The driving rollers of a pool cleaner are plastic tubes, 63 mm outside, bored to 54.5 mm for 23 mm at each end, with two opposite holes for 2.9 mm screws 5 mm from the end. Each end needs a piece that closes the tube, takes a T5 belt 10 mm wide at 39 rpm (from 24 teeth at 52 rpm), and carries a separate axle disc at 36 mm from the tube's end, centred by a 7 mm bore and held by two 3.5 mm screws at 16 mm radius. The disc has four 4 mm flood holes at the same radius, 60° to either side of each screw. The belt's centre lies 17 mm from the tube's end on one roller and 29.5 mm on the other; a jam puts 5 N·m on one end, and the tube must flood quickly. One piece should do for all four ends, 80,000 a year.

Four ends from one mould decide the shape. The 32 teeth run over the whole 33.5 mm between flange and axle disc, so either belt position works, and on the undriven side the teeth simply idle. Acetal, injection moulded, suits wet teeth.

A plug of 54.2 mm diameter and 22 mm length centres the piece in the tube, and a 66 mm flange stops it against the end. The flange would keep a stray belt off the tube, but does not guide it: the nearer belt runs 9.5 mm away, and the flanges of the motor's pulley hold it in line. Two lugs inside the plug take the radial screws. At the plug's surface the 5 N·m puts 5,000 / 54.5 = 92 N on each.

The inside is hollow to keep the wall under the teeth near 2.5 mm, with a 2.5 mm end wall. On that wall a 6.8 mm spigot centres the axle disc, and two bosses behind it take its screws. Four 4 mm holes let air out and water in. A 3 mm hole runs through the spigot.

The model, in build123d:

```python
"""Roller end. Plug and toothed pulley."""

import math
from build123d import *

THIN_WALL = 2.5
DRAFT = 1
PIN_DRAFT = 0.6
COVE_R = 1.2
ROOT_R = 0.8
MID_PILOT = 2.8
MID_BOSS = 7.5
SMALL_PILOT = 2.3
TUBE_END = 141
TUBE_SCREW_X = 136
TUBE_SEAT = (54.5, 23)
PLUG_D = TUBE_SEAT[0] - 0.3
PLUG_L, END_FLANGE_D, END_FLANGE_T, END_L = 22, 66, 2.5, 36
FLOOD_D, FLOOD_ANGLES, STUB_SCREW_R = 4, (30, 150, 210, 330), 16  # the holes let the air out of the tube and the water in
STUB_BORE = 7
BELT_PITCH = 5
ROLLER_TEETH = 32
GROOVE_DEPTH = 1.75
UP = (Align.CENTER, Align.CENTER, Align.MIN)
SIDES = (-1, 1)


def tan(angle):
    return math.tan(math.radians(angle))


def polar(radius, angle):
    return radius * math.cos(math.radians(angle)), radius * math.sin(math.radians(angle))


def down(x, y, z):
    """A place whose Z points back along the axis, toward the plug."""
    return Pos(x, y, z) * Rot(180, 0, 0)


def inward(side, x, y, z):
    return Pos(side * x, y, z) * Rot(0, -90 * side, 0)


def peg(d, length, draft=PIN_DRAFT):
    """A boss on the current places: d across at its root."""
    Cone(d / 2, d / 2 - length * tan(draft), length, align=UP)


def bore(d, depth, draft=0):
    """A hole along Z of the current places: d across at its mouth."""
    if draft:
        Cone(d / 2, d / 2 - depth * tan(draft), depth, align=UP, mode=Mode.SUBTRACT)
    else:
        Cylinder(d / 2, depth, align=UP, mode=Mode.SUBTRACT)


def outline(plane, points):
    with BuildSketch(plane) as sketch:
        Polygon(*points, align=None)
    return sketch.sketch


def spin(*points, mode=Mode.ADD):
    """Revolves an outline of (radius, z) about Z."""
    revolve(outline(Plane.XZ, points), Axis.Z, mode=mode)


def block(x, y, z, r=0, draft=DRAFT, mode=Mode.ADD):
    """A drafted block: x and y are its limits at z[0], and it narrows toward z[1]."""
    with BuildSketch(Plane((sum(x) / 2, sum(y) / 2, z[0]), x_dir=(1, 0, 0), z_dir=(0, 0, z[1] - z[0]))) as base:
        size = abs(x[1] - x[0]), abs(y[1] - y[0])
        RectangleRounded(*size, r) if r else Rectangle(*size)
    extrude(base.sketch, amount=abs(z[1] - z[0]), taper=draft, mode=mode)


def creases(part, turn, where):
    """The edges at which the part's faces turn outward by this angle or more (inward, if it is negative), and whose middle passes the test."""
    beside = {}
    for face in part.faces():
        for edge in face.edges().filter_by(lambda edge: where(edge @ 0.5)):
            beside.setdefault(edge, []).append((face.normal_at(edge @ 0.5), edge % 0.5))
    pairs = ((edge, *faces) for edge, faces in beside.items() if len(faces) == 2)
    return [edge for edge, (first, way), (second, _) in pairs if first.get_angle(second) > abs(turn) and first.cross(second).dot(way) * turn > 0]


def cove(part, radius, where=lambda point: True):
    """Rounds inside corners."""
    fillet(creases(part, -60, where), radius)


def span(half, middle=0):
    return middle - half, middle + half


def tip_radius(teeth):
    return teeth * BELT_PITCH / (2 * math.pi) - 0.42  # T5 pulley, DIN 7721


def pulley_teeth(teeth, plane, grow=0):
    r, mouth = tip_radius(teeth) + grow, 1.5
    with BuildSketch(plane) as wheel:
        Circle(r)
        with PolarLocations(r, teeth):
            Polygon((-GROOVE_DEPTH, GROOVE_DEPTH * tan(25) - mouth), (1, -mouth - tan(25)), (1, mouth + tan(25)), (-GROOVE_DEPTH, mouth - GROOVE_DEPTH * tan(25)), align=None, mode=Mode.SUBTRACT)
    return wheel.sketch


FLOOD_HOLES = [polar(STUB_SCREW_R, angle) for angle in FLOOD_ANGLES]
STUB_SCREWS = [(0, j * STUB_SCREW_R) for j in SIDES]

plug, room, wall_z = PLUG_D / 2, tip_radius(ROLLER_TEETH) - 4, END_L - THIN_WALL
with BuildPart() as end:
    extrude(pulley_teeth(ROLLER_TEETH, Plane.XY.offset(END_FLANGE_T), 0.2), amount=END_L - END_FLANGE_T, taper=PIN_DRAFT)
    spin((0, 0), (plug - 2.5, 0), (plug - 2.25, -PLUG_L), (plug - 1, -PLUG_L), (plug - 0.25, 1.5 - PLUG_L), (plug, 0),
         (END_FLANGE_D / 2, 0), (END_FLANGE_D / 2, END_FLANGE_T), (0, END_FLANGE_T))
    with Locations((0, 0, END_L)):
        peg(STUB_BORE - 0.2, 3, 3)
    bore(2 * room, wall_z, PIN_DRAFT)
    cove(end.part, COVE_R, lambda p: math.hypot(p.X, p.Y) < plug - 1 and (p.Z < 1 or abs(p.Z - wall_z) < 1))
    with Locations([down(x, y, wall_z) for x, y in STUB_SCREWS]):
        peg(MID_BOSS - 0.5, 9)
    cove(end.part, ROOT_R, lambda p: p.Z < 1 or abs(p.Z - wall_z) < 1)
    bore(3, END_L + 3)
    with Locations([(x, y, wall_z) for x, y in FLOOD_HOLES]):
        bore(FLOOD_D, THIN_WALL)
    with Locations([down(x, y, END_L) for x, y in STUB_SCREWS]):
        bore(MID_PILOT, 9 + THIN_WALL)
    for i in SIDES:  # lugs for the two radial screws
        block((i * (room + 0.4), i * (plug - 1.5)), span(2.6), (0, TUBE_SCREW_X - TUBE_END - 3.5))
        with Locations(inward(i, plug + 1, 0, TUBE_SCREW_X - TUBE_END)):
            bore(SMALL_PILOT, 9)

result = end.part
```
